This piece joins a painting robot's forearm to its tilting wrist; 300 a year. Positions are from the crossing of forearm and tilt axes. The forearm's 116 mm flange ends 232 mm behind, with an 88 × 6 mm pilot, eight M4 screws on 106 mm and a 4 mm dowel at 53 mm radius. A reducer on one side and a bearing carrier on the other have 74 mm pilots, 95 mm flanges seated 44 mm out, and twelve M3 screws on 84 mm. The motor, 60 mm square and 124 mm long, lies across, 148.5 mm behind; its plate seats 59 mm out on M4 screws 30 × 76 mm apart, and lets it slide 2 mm each way along the forearm to tighten its belt. Sealed covers with M4 screws close both sides 72 mm out. Two hose guides stand on top on M5 threads, 176 and 132 mm behind; an earth wire takes an M5 screw under one cover, and a 5 mm pin through one cheek into the wrist finds the tilt's zero. The wrist is 66 mm wide, widens from 59 mm ahead to 88 mm at 87 mm ahead, and tilts 115° each way. Peak torque about the forearm is 137 N m.

The fork holds two bearings in line, houses a motor and leaves the wrist free to tilt. That is a hollow shape with many seats, so I sand cast it in A356 on its side, with cores, and heat treat it to T6 before milling.

The gap between the cheeks is 71 mm, 2.5 mm clear of the wrist on each side. Both cheeks get the same 74 mm bore and 96 mm pocket, bored in line, so reducer and carrier share one axis. The wall left there is 8.5 mm and takes the M3 threads right through.

The cheeks end in a 59 mm radius and are 108 mm high, so that the wrist's wide nose passes their edges when tilted back. At the root, the bay opens 71 × 66 mm to the sides, enough for the 60 mm motor to go in. It leaves the motor 3.5 mm toward the wrist, 1.5 mm more than its slide; a bay of 69 mm would leave 1.5 mm, and the motor would strike the casting 0.5 mm early. The gap's root lies 108 mm behind, which keeps a 7 mm wall between gap and bay.

Eight M4 screws at the collar hold 8 × 4 kN × 0.15 × 0.053 m = 254 N m by friction, against 137.

The model, in CadQuery:

```python
"""Wrist fork."""

import math
import cadquery as cq

FOREARM = 665  # the elbow's axis to the wrist centre, along the forearm
DRAFT = 1.3  # of all sand castings
STOCK = 2.5  # machining stock on cast faces
GRIP = 0.02
PIN = 4
PIN_LENGTH = 8
GAUGE = 5  # the key or pin that finds an axis's zero
STEP_WIDTH = 2.7
STEP_DEPTH = 1.6
PITCH = {4: 0.7, 5: 0.8}
UP, FRONT, REAR, LEFT, RIGHT = (0, 0, 1), (1, 0, 0), (-1, 0, 0), (0, 1, 0), (0, -1, 0)
CENTRE = [(0, 0)]


def face_at(x, y, z, normal):
    return cq.Plane((x, y, z), UP if normal[0] else FRONT, normal)


def polar(radius, angle):
    return radius * math.cos(math.radians(angle)), radius * math.sin(math.radians(angle))


def ring(circle, count):
    """Points on a bolt circle, to both sides of x."""
    return [polar(circle / 2, (180 + 360 * k) / count) for k in range(count)]


def grid(xs, ys):
    return [(x, y) for x in xs for y in ys]


def both(size):
    return -size, size


def turned(corners):
    """Revolves the corners (x, radius) or (x, radius, rounding) about the x axis."""
    points = [corner[:2] for corner in corners]
    profile = cq.Sketch().polygon(points + points[:1])
    for x, radius, *rounding in corners:
        if rounding:
            corner = cq.selectors.NearestToPointSelector((x, radius, 0))
            profile = profile.reset().vertices(corner).fillet(rounding[0])
    return cq.Workplane("XY").placeSketch(profile.reset()).revolve(360, (0, 0, 0), (1, 0, 0))


def sunk(face, points, profile):
    """Cutters with the corners (radius, height), turned about the face's normal at each point."""
    cutter = cq.Workplane("XZ").polyline(profile).close().revolve(360, (0, 0, 0), (0, 1, 0)).val()
    return cq.Workplane(face).pushPoints(points).eachpoint(lambda loc: cutter.moved(loc), True)


def drilled(face, points, d, depth):
    return cq.Workplane(face).pushPoints(points).circle(d / 2).extrude(-depth)


def blind(face, points, d, depth, core_d, deep):
    """A blind hole is drilled on past its thread or its reamed length."""
    r, core = d / 2, core_d / 2
    return sunk(face, points, [(0, 0), (0, -deep - 0.6 * core), (core, -deep), (core, -depth), (r, -depth), (r, 0)])


def tapped(face, points, m, depth):
    return blind(face, points, m, depth, m - PITCH[m], depth + 3 * PITCH[m])


def bored(face, d, depth, lead):
    """A round seat with its lead-in chamfer."""
    return sunk(face, CENTRE, [(0, 0), (0, -depth), (d / 2, -depth), (d / 2, -lead), (d / 2 + lead, 0)])


# strain wave reducer, shaft unit 20, 80 to 1, 34 N m
J5_BODY = 74  # pilot diameter of the case
J5_FLANGE = 95
J5_FRONT = 13
J5_CIRCLE, J5_COUNT, J5_M = 84, 12, 3  # screws of the case
BELT_PITCH = 3
J5_BELT = 145
J5_PULLEY = 46
J5_SPAN = (J5_BELT - J5_PULLEY) * BELT_PITCH / 2
HUB_SPIGOT = 6
FORE_X1 = 433  # the tube's end
NECK_D = 116
FORE_SPIGOT = 88  # the pilots at both ends of the forearm's tube
FORE_TIP_CIRCLE = 106
FORK_X0, FORK_COLLAR = FORE_X1 - FOREARM, 14
FORK_R, FORK_HIGH, FORK_HALF = 59, 54, 72
FORK_GAP, FORK_ROOT = 35.5, -108
FORK_FLARE = (-188, 93)  # the neck has widened to this radius here
CHEEK_Y, CHEEK_ROOM_R, CHEEK_ROOM_HIGH = 46, 45, 41  # floor and size of the recess under each cover
FORK_BAY, FORK_BAY_HIGH = (-192, -115), (33, 45)  # the motor lies across here, and slides 2 mm each way for its belt
J5_Y = 31
J5_MOTOR_Y = 59
J5_PLATE = (76, 90, 11)  # length, height and corner radius
J5_PLATE_POINTS = grid(both(15), both(38))
J5_PLATE_FACE = face_at(-J5_SPAN, J5_MOTOR_Y, 0, LEFT)
COVER_POINTS = [polar(52, angle) for angle in (-70, 0, 70)] + grid([-90], both(47)) + grid([-192], both(22))
FORK_FACE = face_at(FORK_X0, 0, 0, REAR)
FORK_SPOT = face_at(0, 0, FORK_HIGH - 2, UP)
FORK_POST = [(-176, -19)]
FORK_GUIDE, FORK_GUIDE_TURN = (-132, -28), -15  # for the guide of the idle hose


def keyhole(plane, radius, high, start, corner):
    """The fork seen from the side: straight from start, round about the wrist centre."""
    blend = 30
    x = -math.sqrt((radius + blend) ** 2 - (high + blend) ** 2)
    share = radius / (radius + blend)
    round_x, round_y = share * x, share * (high + blend)
    return (
        plane.moveTo(start + corner, -high)
        .lineTo(x, -high)
        .tangentArcPoint((round_x, -round_y), relative=False)
        .threePointArc((radius, 0), (round_x, round_y))
        .tangentArcPoint((x, high), relative=False)
        .lineTo(start + corner, high)
        .tangentArcPoint((start, high - corner), relative=False)
        .lineTo(start, corner - high)
        .tangentArcPoint((start + corner, -high), relative=False)
        .close()
    )


def fork_skin():
    """A round collar that flares into two cheeks; it parts on y = 0."""
    collar, (flared, radius) = FORK_X0 + FORK_COLLAR, FORK_FLARE
    half = keyhole(cq.Workplane("XZ"), FORK_R, FORK_HIGH, FORK_X0 - 10, 5).extrude(FORK_HALF + STOCK, taper=DRAFT)
    flare = turned([(collar - 4, 0), (collar - 4, 50), (collar + 2, 50, 3), (collar + 17, 78, 12), (flared, radius, 20), (80, radius + 5), (80, 0)])
    neck = turned([(FORK_X0 - STOCK, 0), (FORK_X0 - STOCK, NECK_D / 2), (collar, NECK_D / 2, 3), (collar + 3, 40), (collar + 3, 0)])
    # recess under each cover
    outside = FORK_HALF + STOCK + 1
    recess = (
        keyhole(cq.Workplane("XZ", origin=(0, outside, 0)), CHEEK_ROOM_R + 1, CHEEK_ROOM_HIGH, FORK_ROOT + 6, 10)
        .extrude(outside - CHEEK_Y, taper=DRAFT)
        .faces("<Y")
        .edges()
        .fillet(3)
    )
    return half.union(half.mirror("XZ")).intersect(flare).union(neck).cut(recess).cut(recess.mirror("XZ"))


def room(x0, x1, width, height, edges, radius):
    """A block from x0 to x1, centred on the x axis, with rounded edges."""
    return cq.Workplane(origin=((x0 + x1) / 2, 0, 0)).box(x1 - x0, width, height).edges(edges).fillet(radius)


def fork_rooms():
    """The gap between the cheeks; the motor bay with the way in from the neck."""
    gap = room(FORK_ROOT, 90, 2 * FORK_GAP, 140, "|Z", 8)
    bay = (
        room(FORK_BAY[0] + 6, FORK_BAY[1], 2 * (FORK_HALF + STOCK + 1), 2 * FORK_BAY_HIGH[0], "|Y", 5)
        .union(room(*FORK_BAY, 2 * 47, 2 * FORK_BAY_HIGH[1], "|Y", 10))
        .union(cq.Workplane("YZ", origin=(FORK_X0 - STOCK - 1, 0, 0)).circle(FORE_SPIGOT / 2 - STOCK).extrude(56))
    )
    return gap, bay


gap, bay = fork_rooms()
fork = fork_skin().cut(gap).cut(bay)

# machined end and cheeks
fork = fork.intersect(cq.Workplane(origin=(FORK_X0, 0, 0)).box(400, 2 * FORK_HALF, 200, centered=(False, True, True)))

for side in (1, -1):
    outer, floor = (face_at(0, side * y, 0, (0, side, 0)) for y in (FORK_HALF, J5_Y + J5_FRONT))
    wall = J5_Y + J5_FRONT - FORK_GAP
    fork = (
        fork.cut(drilled(outer, CENTRE, J5_FLANGE + 1, FORK_HALF - J5_Y - J5_FRONT))
        .cut(bored(floor, J5_BODY, wall, 0.5))
        .cut(drilled(floor, ring(J5_CIRCLE, J5_COUNT), J5_M, wall))
        .cut(tapped(outer, COVER_POINTS, 4, 8))
    )

# seat and threads of the motor's plate
length, height, radius = J5_PLATE
plate = cq.Workplane(J5_PLATE_FACE).rect(length + 1, height + 1).extrude(FORK_HALF - J5_MOTOR_Y).edges("|Y").fillet(radius + 0.5)
fork = fork.cut(plate).cut(tapped(J5_PLATE_FACE, J5_PLATE_POINTS, 4, 8))

# the step for an O-ring, and the pilot's seat under it
fork = (
    fork.cut(drilled(FORK_FACE, CENTRE, FORE_SPIGOT + 2 * STEP_WIDTH, STEP_DEPTH))
    .cut(bored(face_at(FORK_X0 + STEP_DEPTH, 0, 0, REAR), FORE_SPIGOT, HUB_SPIGOT + 1 - STEP_DEPTH, 0.5))
    .cut(tapped(FORK_FACE, ring(FORE_TIP_CIRCLE, 8), 4, 10))
    .cut(blind(FORK_FACE, [(FORE_TIP_CIRCLE / 2, 0)], PIN - GRIP, PIN_LENGTH / 2, PIN - 0.25, PIN_LENGTH / 2 + 1.5))
)

# post and guide on top
guide_x, guide_y = polar(9, 90 + FORK_GUIDE_TURN)
guide_seat = [(FORK_GUIDE[0] + guide_x, FORK_GUIDE[1] + guide_y)]  # under the guide's whole foot
top_wall = FORK_HIGH - 2 - FORK_BAY_HIGH[1]
fork = (
    fork.cut(drilled(face_at(0, 0, FORK_HIGH, UP), guide_seat, 36, 2))
    .cut(drilled(FORK_SPOT, [*FORK_POST, FORK_GUIDE], 5, top_wall))
    .cut(cq.Workplane(FORK_SPOT).pushPoints(FORK_POST).circle(12 / 2).extrude(2))
)

# earth screw, and the gauge hole under the belt's cover
fork = fork.cut(tapped(face_at(FORK_ROOT - 0.5, -FORK_HALF, -22, RIGHT), CENTRE, 5, 9)).cut(
    drilled(face_at(0, FORK_HALF, 0, LEFT), [polar(52.5, 35)], GAUGE, FORK_HALF - FORK_GAP)
)

result = fork
```
